- Job: joins a robot joint's motor housing to its strain wave gear, carries the motor shaft's front bearing and keeps the gear's grease out of the motor.
- Datum: the rear face, z = 0, forward positive.
- Behind: motor housing, 90 mm across, with a 74 mm spigot 2.5 long. Six M2.5 screws arrive on an 83 circle, at 10 degrees and every 60, reaching 5.5 in; a 2 mm dowel locates at 46 degrees.
- In front, at z = 20.5: the gear's 90 mm brim, 3 thick, with a 68 mm bore 2.5 deep, then a cup of 49.8 bore. Eight M3 threads lie beyond the brim on an 82 circle, at 24 and 54 degrees, repeated every 90. Four M3 heads, 3 high, stand on its rear face on an 84 circle at 0, 90, 180 and 270. A dowel locates at 226 degrees on 83. A 72 x 1.5 O-ring in the brim's rear face, inside the screws, seals on this part.
- On the axis: bearing 25 x 37 x 7 with its rear face at 13.9; behind it a retainer 53 across and 2 thick, with four M2.5 screws on a 45 circle, at 45 degrees and every 90, reaching 3.9 in; seal 30 x 40 x 5; a 33 mm shaft flange from 28.5.
- Loads: 100 N thrust either way; the brim must not slip at 96 N m.
- The shaft may run 0.02 mm out in the gear.
- 500 a year.

The 0.02 mm run-out rules this part. I turn it from 6061 bar, with the bearing seat, both pilots and both flange faces in one chucking, then mill the holes and anodise, with the bearing seat, both pilots and the dowel holes masked: a film of 0.01 would add 0.01 to the front pilot's diameter and take all its play. The front pilot is 67.99 mm in the gear's 68 bore.

The seal sits in a 45 mm nose that reaches 6.4 past the flange into the cup, with 2.4 clear all round, so it adds no length. A 1 mm lip separates seal and bearing. The bearing stands 0.1 proud of its seat so that a retainer can clamp it.

Eight M3 screws run through the wall from behind, with their heads sunk 5. At about 2,500 N each they hold 8 × 2,500 × 0.15 × 0.041 = 123 N m on the brim, above the 96. Their 6 mm counterbores leave 1 mm of wall on each side. Four notches, 4 deep, clear the heads on the brim. The retainer's threads are blind, so grease cannot follow them.

The model, in CadQuery:

```python
"""Gear housing."""

import math
import cadquery as cq

BODY_D = 90
GEAR_HOUSING_L = 20.5
SEAM, EDGE, LEAD = 0.2, 0.3, 0.5
PILOT_PLAY = 0.01  # the middle of H6/js6
M3_CLEAR = 3.4
M3_BORE = 6
M25 = 2.5
M25_CORE = 2.05
TAP_DEPTH, TAP_DRILL_DEPTH = 7, 8.5  # blind M2.5 in the rear face
SHORT_TAP_DEPTH, SHORT_DRILL_DEPTH = 5.8, 6.8  # blind M2.5 in the web, round the bearing seat
DOWEL_D = 2
DOWEL_IN = 4
DOWEL_CORE = 1.8
DOWEL_DRILL_DEPTH = DOWEL_IN + 0.8


def spaced(count, first=0.0, group=(0,)):
    """Angles of count evenly spaced groups, anticlockwise as seen from the output."""
    return [first + k * 360 / count + a for k in range(count) for a in group]


MOUNT_PCD = 84
NOTCH_AT = spaced(4)
NOTCH_W = 6.2
FRONT_NOTCH_L = 4
GEAR_SCREW_PCD, GEAR_SCREW_AT, GEAR_SCREW_SINK = 82, spaced(4, 24, (0, 30)), 5
TIE_PCD = 83
TIE_AT = spaced(6, 10)
DOWEL_AT, BRIM_DOWEL_AT = [46], [226]  # on the ties' circle
RETAINER_PCD, RETAINER_AT = 45, spaced(4, 45)
BRIM_BORE = 68
FRONT_BEARING = (25, 37, 7)
SHAFT_SEAL = (30, 40, 5)
RING_PROUD = 0.1  # of the front bearing's outer ring over its seat, so that the retainer clamps it
MOTOR_SPIGOT_D = 74
GEAR_WEB_AT, GEAR_LIP_D, GEAR_LIP_T, GEAR_PILOT_L, GEAR_NOSE_D = 14, 33, 1, 2, 45
GEAR_LIP_AT = GEAR_WEB_AT + FRONT_BEARING[2] - RING_PROUD
GEAR_NOSE_L = GEAR_LIP_AT + GEAR_LIP_T + SHAFT_SEAL[2]


def chamfered(corners):
    """The points (diameter, z) of a closed turned section whose corners are (diameter, z) or (diameter, z, chamfer)."""
    points = []
    for k, (d, z, *chamfer) in enumerate(corners):
        if not chamfer:
            points.append((d, z))
            continue
        for d_to, z_to, *_ in (corners[k - 1], corners[(k + 1) % len(corners)]):
            share = chamfer[0] / math.hypot((d_to - d) / 2, z_to - z)
            points.append((d + (d_to - d) * share, z + (z_to - z) * share))
    return points


def half_section(corners):
    return cq.Workplane("XZ").polyline([(d / 2, z) for d, z in chamfered(corners)]).close()


def on_circle(pcd, angles):
    return [(pcd / 2 * math.cos(math.radians(a)), pcd / 2 * math.sin(math.radians(a))) for a in angles]


def on_front(body, pcd, angles, z):
    """Places on a circle, on a face that looks toward the output."""
    face = cq.Workplane("XY", origin=(0, 0, z))
    return body.copyWorkplane(face).pushPoints(on_circle(pcd, angles))


def on_rear(body, pcd, angles, z):
    """Places on a circle, on a face that looks toward the motor."""
    face = cq.Workplane("YX", origin=(0, 0, z))  # local x is the part's y
    return body.copyWorkplane(face).pushPoints([(y, x) for x, y in on_circle(pcd, angles)])


GEAR_HOUSING_OUTSIDE = [(BODY_D, 0, SEAM), (BODY_D, GEAR_HOUSING_L, SEAM), (BRIM_BORE - PILOT_PLAY, GEAR_HOUSING_L),
                        (BRIM_BORE - PILOT_PLAY, GEAR_HOUSING_L + GEAR_PILOT_L, EDGE), (GEAR_NOSE_D, GEAR_HOUSING_L + GEAR_PILOT_L), (GEAR_NOSE_D, GEAR_NOSE_L, LEAD)]
GEAR_HOUSING_INSIDE = [(SHAFT_SEAL[1], GEAR_NOSE_L, LEAD), (SHAFT_SEAL[1], GEAR_LIP_AT + GEAR_LIP_T), (GEAR_LIP_D, GEAR_LIP_AT + GEAR_LIP_T),
                       (GEAR_LIP_D, GEAR_LIP_AT), (FRONT_BEARING[1], GEAR_LIP_AT), (FRONT_BEARING[1], GEAR_WEB_AT, LEAD),
                       (MOTOR_SPIGOT_D, GEAR_WEB_AT), (MOTOR_SPIGOT_D, 0, EDGE)]

housing = half_section(GEAR_HOUSING_OUTSIDE + GEAR_HOUSING_INSIDE).revolve(360, (0, 0, 0), (0, 1, 0))

# Round-ended recesses for screw heads, open to the rim
notches = (
    cq.Workplane("XY", origin=(0, 0, GEAR_HOUSING_L))
    .polarArray(MOUNT_PCD / 2 + NOTCH_W / 2, NOTCH_AT[0], 360, len(NOTCH_AT))
    .slot2D(2 * NOTCH_W, NOTCH_W)
    .extrude(-FRONT_NOTCH_L)
)
housing = housing.cut(notches)

housing = on_rear(housing, GEAR_SCREW_PCD, GEAR_SCREW_AT, 0).cboreHole(M3_CLEAR, M3_BORE, GEAR_SCREW_SINK, GEAR_HOUSING_L)
# M2.5 for the motor housing
housing = on_rear(housing, TIE_PCD, TIE_AT, 0).cboreHole(M25_CORE, M25, TAP_DEPTH, TAP_DRILL_DEPTH)
# M2.5 for the bearing retainer
housing = on_rear(housing, RETAINER_PCD, RETAINER_AT, GEAR_WEB_AT).cboreHole(M25_CORE, M25, SHORT_TAP_DEPTH, SHORT_DRILL_DEPTH)
housing = on_rear(housing, TIE_PCD, DOWEL_AT, 0).cboreHole(DOWEL_CORE, DOWEL_D, DOWEL_IN, DOWEL_DRILL_DEPTH)
housing = on_front(housing, TIE_PCD, BRIM_DOWEL_AT, GEAR_HOUSING_L).cboreHole(DOWEL_CORE, DOWEL_D, DOWEL_IN, DOWEL_DRILL_DEPTH)

result = housing
```
